- Two of these drive a solar toy, one at each end of a steel axle 15 mm above the floor: 100,000 a year.
- Axle: 2 mm in diameter, with a straight knurl 2.06 mm over its crests and 4 mm long, centred on the wheel's middle. The wheel is pressed on and must not slip.
- Outboard: a bearing wall 3.7 mm from the wheel's middle. The wheel runs against it and so places the axle endwise.
- Inboard: an open guide from 3.7 to 6.5 mm. It is 6.7 mm wide, from 2.5 mm ahead of the axle to 4.2 mm behind it, because the axle goes down 1.7 mm behind its place and then forward. It should steer the wheel down as a child lays the axle in, and then run clear.
- Floor slot: 7 mm wide.
- Load: 50 N down, and a share of 0.03 N m on the axle.
- Smooth floors, dry, sunny.

The wheel has to grip a knurl, run against one wall and be guided by another, so its hub differs on its two sides. It is moulded in clear orange ABS and gated all round the bore, which keeps it round and avoids a weld line where the press fit stretches it.

Only the thick hub, 5.6 mm in diameter, is tight: its 1.98 mm bore has 0.08 mm of grip on the knurl. Inboard a thinner sleeve of 4.2 mm reaches 8 mm from the middle and enters the guide with 0.4 mm to spare behind it. Once the axle has gone forward, the sleeve runs 0.4 mm clear of the guide's front wall. Its bore is 2.12 mm, so it slips over the knurl and is not stretched.

The outboard face stands 3.5 mm out, 0.2 mm from the bearing wall. The inboard one is 0.8 mm shorter, so it never rubs. A tread 30 mm across and 5 mm wide on a 1.6 mm web clears the slot by 1 mm on each side.

The part in CadQuery (millimetres):

```python
"""Rear wheel. The sleeve, at -z, faces the middle of the toy. It slips over the knurl, and only the thick hub grips."""

from math import radians, tan
import cadquery as cq

DRAFT = 1
CRUSH = 0.06  # here the play of the sleeve's bore over the knurl, across both sides
LEAD = 0.3  # lead-in chamfer
WHEEL_D, WHEEL_W, TREAD_T, TREAD_R, WEB_T = 30, 5, 3, 0.6, 1.6
KNURL_D = 2.06
WHEEL_BORE = 1.98
HUB_D = 5.6
HUB_L = 7
HUB_RELIEF = 0.8  # a rear wheel has its thrust face outside only; inside, its hub is shorter by this
SLEEVE_D, SLEEVE_L = 4.2, 8  # inner sleeve of a rear wheel, from the wheel's middle


def turned(*points):
    """A round solid about z from its half section (r, z)."""
    return cq.Workplane("XZ").polyline(points).close().revolve(360, (0, 0, 0), (0, 1, 0))


def wheel_disc():
    """Tread and web; the tread is widest near its outer edge, where the mould parts."""
    r, half, web = WHEEL_D / 2, WHEEL_W / 2, WEB_T / 2
    inner, taper = r - TREAD_T, WHEEL_W * tan(radians(DRAFT))
    section = (
        cq.Sketch()
        .polygon([(0, -web), (inner, -web), (inner + 0.3, -half), (r - taper, -half), (r, half),
                  (inner + 0.3, half), (inner, web), (0, web), (0, -web)])
        .vertices("not <X")
        .fillet(TREAD_R)
        .reset()
    )
    return cq.Workplane("XZ").placeSketch(section).revolve(360, (0, 0, 0), (0, 1, 0))


hub, sleeve, half = HUB_D / 2, SLEEVE_D / 2, HUB_L / 2
inner, tight, free = HUB_RELIEF - half, WHEEL_BORE / 2, (KNURL_D + CRUSH) / 2
result = (
    wheel_disc()
    .union(turned((0, -SLEEVE_L), (sleeve - 0.05, -SLEEVE_L), (sleeve, inner), (hub - 0.1, inner), (hub, 0),
                  (hub - 0.1, half), (0, half)))
    .cut(turned((0, -SLEEVE_L), (free + LEAD, -SLEEVE_L), (free + 0.05, LEAD - SLEEVE_L), (free, inner - LEAD),
                (tight, inner), (tight, half), (0, half)))
)
```
